An oven's fan motor, 6 kg with a 340 mm wheel on its shaft, hangs on a sheet wall 1250 mm wide and 1.5 mm thick that is screwed down only near its side edges. Two of these parts, one above and one below the motor, must stop the wall from swaying with the motor's 1400 rpm; the aim is a lowest sway of about twice that speed. Take the motor's axis as datum. A 4 mm motor plate reaches 152 mm up and down, and a cover over the motor 151 mm. The wall ends 227 mm above the axis and 244 mm below. Its edge screws lie 613 mm to each side and need a driver from outside. The outside of the wall is warm and gets wiped down. 400 a year.

Depth stiffens a thin wall far better than thickness does. The rib is a channel 60 mm high and 55 mm deep, folded from 1.5 mm 304, with its two open edges welded to the outside of the wall. Alone it has about 82,000 mm⁴ against bending out of the wall's plane; the bare wall has about 130 mm⁴ over its whole height.

At 1190 mm long it ends 18 mm short of the edge screws, so a driver still gets in, and it carries the motor's load almost to where the wall is held. Placed against the motor plate's upper or lower edge, it can be welded to that as well, and the cover still fits between the two ribs.

Laser and press brake suit the number. The legs are nearly as deep as the web is wide, so the second bend needs a gooseneck punch. The sway frequency depends on the whole wall and must be measured.

The model, in FreeCAD:

```python
"""Back rib, drawn about the middle of its length and height.

The wall's outer face is y = 0, and +Y points away from the oven.
In place, the rib's middle lies 182 mm above or below the motor's axis.
"""

import FreeCAD as App
import Part
from FreeCAD import Vector

STOUT = 1.5
BACK_RIB = (1190, 60, 55)

length, high, deep = BACK_RIB


def rounded_box(depth, height, radius):
    """Box from y = 0, with its two long edges at y = depth rounded."""
    box = Part.makeBox(length, depth, height, Vector(-length / 2, 0, -height / 2))
    edges = [
        e for e in box.Edges
        if e.BoundBox.YMin > depth - 0.01 and e.BoundBox.XLength > length / 2
    ]
    return box.makeFillet(radius, edges)


inside = rounded_box(deep - STOUT, high - 2 * STOUT, STOUT)

result = rounded_box(deep, high, 2 * STOUT).cut(inside)

Part.show(result)
```
